At the tip of a robot's wrist, a reducer that turns the tool is screwed to a Ø160 aluminium head. This ring covers the reducer's rim and clamps it.

Distances forward from the reducer's seat on the head:
- Reducer flange Ø115, 0–9 mm; body Ø90 up to 17 mm.
- Twelve M4 screws on Ø102, the first at 15°, pass through ring and flange into the head. Their heads must be sunk.
- A turning tool plate, Ø88, from 18 to 27 mm; the tool's face is at 35 mm.
- Peak torque 98 N m between reducer and head.
- A Ø6 reamed hole, 6 mm deep, in the front face at 180°, 68 mm off axis, for a setting gauge.
- Light, smooth, easy to wipe clean.
- 200 a year.

The clamp force has to reach the reducer's flange, not the head. So the ring's shoulder bears on the flange at 9 mm, while its skirt ends 0.5 mm short of the head.

It is round throughout, so it is turned from thick 6061 tube, which wastes less than solid bar and keeps the tip light. The outside is Ø160, flush with the head, with 1.5 mm chamfers for wiping. The skirt's Ø115.1 bore centres on the flange. In front, a Ø91 opening leaves 1.5 mm round the turning tool plate, and the ring ends at 25 mm, well behind the tool's face.

Counterbores 4.5 mm deep sink the M4 heads. At a modest 3 kN each, the twelve screws hold 12 × 3,000 × 0.15 × 0.051 = 275 N m by friction, nearly three times the peak. The gauge's hole falls between two screws. But the screws alone don't fix the ring's angle: its Ø4.5 holes would let it turn 0.25 mm either way on the M4 screws, which is 0.28° at their 51 mm radius, and an encoder set by the gauge would then be out by as much. So the skirt has a Ø4 H7 hole, 7 mm deep from the rear, straight behind the gauge's hole, for a Ø4 dowel that is pressed into the head and stands 6 mm out of it. The head's designer is asked for the hole that holds this 4 × 16 mm dowel: Ø4 H7, 10 mm deep, at 180° and 68 mm off axis.

CAD program (build123d, mm):

```python
"""Head cap."""

import math
from typing import NamedTuple
from build123d import *

EDGE = 0.5
THREAD = {3: 0.5, 4: 0.7, 5: 0.8, 6: 1, 8: 1.25, 10: 1.5, 12: 1.75, 16: 2}
CLEAR = {3: 3.4, 4: 4.5, 5: 5.5, 6: 6.6, 8: 9, 10: 11, 12: 13.5, 16: 17.5}
SINK = {3: 6.5, 4: 8, 5: 10, 6: 11, 8: 15, 10: 18, 12: 20, 16: 26}
UP = (Align.CENTER, Align.CENTER, Align.MIN)


def polar(r, angle, at=(0, 0)):
    return at[0] + r * math.cos(math.radians(angle)), at[1] + r * math.sin(math.radians(angle))


def circle_of(pcd, count, start=0, at=(0, 0)):
    return [polar(pcd / 2, start + 360 * k / count, at) for k in range(count)]


class Turned(NamedTuple):
    """A round piece: steps (diameter, up to z) outside and inside, both from z = start."""
    start: float
    outside: list
    inside: list = []
    edge: float = EDGE


class Bore(NamedTuple):
    """A round cut from top down to floor; cored: what is open before; seat: it fits, and has a lead-in."""
    d: float
    top: float
    floor: float
    cored: float = 0
    at: tuple = (0, 0)
    seat: bool = False


class Flat(NamedTuple):
    """A face milled over a rectangle, which is turned about the origin."""
    x0: float
    y0: float
    x1: float
    y1: float
    top: float
    floor: float
    turn: float = 0


class Holes(NamedTuple):
    """kind: "clear" or "tap" for screw size d, "ream" or "drill" at d; sink: depth of the counterbore; pitch: of a fine thread; mouth: its chamfer."""
    kind: str
    d: float
    at: list
    top: float
    depth: float
    sink: float = 0
    through: bool = False
    pitch: float = 0
    mouth: float = 0


class Slot(NamedTuple):
    """A keyway along x, from end to end."""
    x0: float
    x1: float
    width: float
    top: float
    floor: float


class Groove(NamedTuple):
    """A ring cut into a face, d across its middle; seat: what stands inside it is a pilot, with a lead-in."""
    d: float
    width: float
    top: float
    floor: float
    at: tuple = (0, 0)
    seat: bool = False


class Unit(NamedTuple):
    """A hollow strain wave unit: its flange seats on z = 0 and its output looks up."""
    size: int
    torque: int
    od: float
    flange: float
    pcd: float
    screw: int
    body: float
    depth: float
    out_z: float
    length: float
    bore: float
    shaft: float
    out_d: float
    out_pcd: float
    out_screw: int
    in_d: float
    in_pcd: float
    in_screw: int
    grams: tuple

    @property
    def in_z(self):
        return self.out_z + 1 - self.length


TOP, UNDER = Plane.XY, Plane((0, 0, 0), (1, 0, 0), (0, 0, -1))  # seen from under, y and z change sign


def gauge_hole(at, top):
    """Each axis has one on either side. A gauge with two pins drops into the pair at the axis's reference angle, where its encoder is set"""
    return Holes("ream", 6, [at], top, 6)


FLANGE_UNIT = Unit(25, 39, 115, 9, 102, 4, 90, 27.5, 21, 55.5, 29, 35, 76, 57, 4, 42, 35.5, 3, (1450, 430, 200))
HEAD_D, HEAD_X, FLANGE_SEAT = 160, (-185, -102), -160


def corners(spec):
    """The half section (r, z) of a turned piece, outside upward and inside downward, with its outer corners chamfered."""
    def side(steps):
        levels = [spec.start] + [z for _, z in steps]
        return [(d / 2, z) for (d, _), low, high in zip(steps, levels, levels[1:]) for z in (low, high)]
    ring = side(spec.outside) + side(spec.inside or [(0, spec.outside[-1][1])])[::-1]
    points = []
    for a, b, c in zip(ring[-1:] + ring, ring, ring[1:] + ring[:1]):
        before, after = Vector(a) - Vector(b), Vector(c) - Vector(b)
        size = min(spec.edge, before.length / 2.5, after.length / 2.5)
        if after.cross(before).Z > 0 and b[0] > 0:
            points += [(b[0] + way.X * size, b[1] + way.Y * size) for way in (before.normalized(), after.normalized())]
        else:
            points.append(b)
    return points


def spun(points, plane=Plane.XY, mode=Mode.ADD):
    """Revolves a half section (r, z) about the plane's normal."""
    with BuildSketch(Plane(plane.origin, plane.x_dir, -plane.y_dir)) as half:
        Polygon(*points, align=None)
    return revolve(half.sketch, Axis(plane.origin, plane.z_dir), mode=mode)


def barrel(d, z0, z1, at=((0, 0),), plane=Plane.XY, mode=Mode.ADD):
    with Locations(*[plane.location * Pos(x, y, min(z0, z1)) for x, y in at]):
        Cylinder(d / 2, abs(z1 - z0), align=UP, mode=mode)


def block(x0, x1, y0, y1, z0, z1, mode=Mode.ADD):
    with Locations(((x0 + x1) / 2, (y0 + y1) / 2, (z0 + z1) / 2)):
        Box(abs(x1 - x0), abs(y1 - y0), abs(z1 - z0), mode=mode)


def outline(points, radius=0):
    """A polygon as a sketch; a third number rounds that corner."""
    with BuildSketch() as sketch:
        Polygon(*[p[:2] for p in points], align=None)
        for p in points:
            if size := p[2] if len(p) > 2 else radius:
                fillet(sketch.vertices().sort_by_distance((*p[:2], 0))[0], size)
    face = sketch.sketch.face()
    return face if face.normal_at().Z > 0 else -face


def oblong(x0, x1, y0, y1, radius):
    return outline([(x0, y0), (x1, y0), (x1, y1), (x0, y1)], radius)


def hull(*circles, hollows=None):
    """The band round circles (x, y, r) that are listed anticlockwise; hollows: the degrees by which it curves inward after each."""
    ways, hollows = [], hollows or [0] * len(circles)
    for (x0, y0, r0), (x1, y1, r1) in zip(circles, circles[1:] + circles[:1]):
        ways.append(math.degrees(math.atan2(y1 - y0, x1 - x0) - math.acos((r0 - r1) / math.hypot(x1 - x0, y1 - y0))))
    edges = []
    for k, (x, y, r) in enumerate(circles):
        a, b, (nx, ny, nr) = ways[k - 1] - hollows[k - 1], ways[k] + hollows[k], circles[(k + 1) % len(circles)]
        start, end = polar(r, b, (x, y)), polar(nr, ways[k] - hollows[k], (nx, ny))
        middle = polar(math.dist(start, end) / 2 / math.cos(math.radians(hollows[k] / 2)), ways[k] + 90 + hollows[k] / 2, start)
        edges += [Edge.make_three_point_arc(*(polar(r, t, (x, y)) for t in (a, a + (b - a) % 360 / 2, b))),
                  Edge.make_three_point_arc(start, middle, end) if hollows[k] else Edge.make_line(start, end)]
    return Face(Wire(edges))


def raised(face, z0, z1, plane=Plane.XY, taper=0, mode=Mode.ADD):
    """Extrudes an outline from z0 to z1 over the plane; with taper it narrows on the way."""
    placed = plane.location * Pos(0, 0, z0) * face
    return extrude(placed if z1 > z0 else -placed, abs(z1 - z0), taper=taper, mode=mode)


def machined(sides):
    """Cuts the faces, seats and holes that are listed for each side of a piece."""
    for plane, cuts in sides:
        for c in cuts:
            if isinstance(c, Bore):
                lead = [(c.d / 2, c.top - EDGE), (c.d / 2 + EDGE, c.top)] if c.seat else [(c.d / 2, c.top)]
                spun([(0, c.floor), (c.d / 2, c.floor), *lead, (0, c.top)], Plane(plane.location * Pos(*c.at)), Mode.SUBTRACT)
            elif isinstance(c, Flat):
                raised(Rot(0, 0, c.turn) * oblong(c.x0, c.x1, c.y0, c.y1, 10), c.floor, c.top, plane, mode=Mode.SUBTRACT)
            elif isinstance(c, Slot):
                raised(hull((c.x0 + c.width / 2, 0, c.width / 2), (c.x1 - c.width / 2, 0, c.width / 2)), c.floor, c.top + 1, plane, mode=Mode.SUBTRACT)
            elif isinstance(c, Groove):
                r0, r1 = (c.d - c.width) / 2, (c.d + c.width) / 2
                lead = [(r0 - EDGE, c.top), (r0, c.top - EDGE)] if c.seat else [(r0, c.top)]
                spun([(r0, c.floor), (r1, c.floor), (r1, c.top), *lead], Plane(plane.location * Pos(*c.at)), Mode.SUBTRACT)
            else:
                barrel(CLEAR[c.d] if c.kind == "clear" else c.d, c.top - c.depth, c.top + 1, c.at, plane, Mode.SUBTRACT)
                if c.sink:
                    barrel(SINK[c.d], c.top - c.sink, c.top + 1, c.at, plane, Mode.SUBTRACT)
                if c.mouth:
                    with Locations(*[plane.location * Pos(x, y, c.top - c.mouth) for x, y in c.at]):
                        Cone(opening_d(c) / 2, opening_d(c) / 2 + c.mouth, c.mouth, align=UP, mode=Mode.SUBTRACT)
                if c.kind == "tap" and not c.through:
                    barrel(pilot(c), c.top - drilled(c), c.top, c.at, plane, Mode.SUBTRACT)


def opening_d(holes):
    return SINK[holes.d] if holes.sink else holes.d


def pilot(holes):
    """The drill that goes before a tap or a reamer."""
    if holes.pitch:
        return holes.d - holes.pitch
    return {8: 6.8, 12: 10.2}.get(holes.d, holes.d - THREAD[holes.d]) if holes.kind == "tap" else holes.d - (0.2 if holes.d < 13 else 0.5)


def drilled(holes):
    return holes.depth + (2 * THREAD[holes.d] if holes.kind == "tap" else 1)


def toothed(gear):
    """Cuts the gaps of 20 degree involute teeth; a tooth's middle lies on +x."""
    m, pitch, angle = gear.module, gear.module * gear.teeth / 2, math.radians(20)
    base, root, tip = pitch * math.cos(angle), pitch - 1.25 * m, pitch + 1.1 * m

    def gap(r):
        a = math.acos(min(base / r, 1))
        return math.degrees((math.pi * m + 2 * gear.backlash) / (4 * pitch) - (math.tan(angle) - angle) + math.tan(a) - a)
    with BuildSketch(Plane.XY.offset(gear.z0)) as gaps:
        with BuildLine():
            left, right = ([polar(r, side * gap(r)) for r in (root, pitch, tip)] for side in (1, -1))
            ThreePointArc(*left)
            ThreePointArc(*right)
            Line(left[0], right[0])
            Line(left[2], right[2])
        make_face()
    one = extrude(gaps.sketch, gear.z1 - gear.z0, dir=(0, 0, 1), mode=Mode.PRIVATE)
    add([Rot(0, 0, (k + 0.5) * 360 / gear.teeth) * one for k in range(gear.teeth)], mode=Mode.SUBTRACT)


def keyway(width, reach, z0, z1):
    block(0, reach, -width / 2, width / 2, z0, z1, Mode.SUBTRACT)


HEAD_END = FLANGE_SEAT - HEAD_X[0]
HEAD_CAP = Turned(0.5, [(HEAD_D, HEAD_END)], [(FLANGE_UNIT.od + 0.1, FLANGE_UNIT.flange), (FLANGE_UNIT.body + 1, HEAD_END)], 1.5)
HEAD_CAP_CUTS = [(TOP, [Holes("clear", 4, circle_of(FLANGE_UNIT.pcd, 12, 15), HEAD_END, HEAD_END - FLANGE_UNIT.flange, 4.5, True), gauge_hole((-68, 0), HEAD_END)]),
                 (UNDER, [Holes("ream", 4, [(-68, 0)], -HEAD_CAP.start, 7)])]  # for the dowel that fixes the ring's angle on the head
spec = HEAD_CAP
sides = HEAD_CAP_CUTS
gear = None
key = None

with BuildPart() as piece:
    spun(corners(spec))
    machined(sides)
    if gear:
        toothed(gear)
    if key:
        keyway(*key)

result = piece.part
```
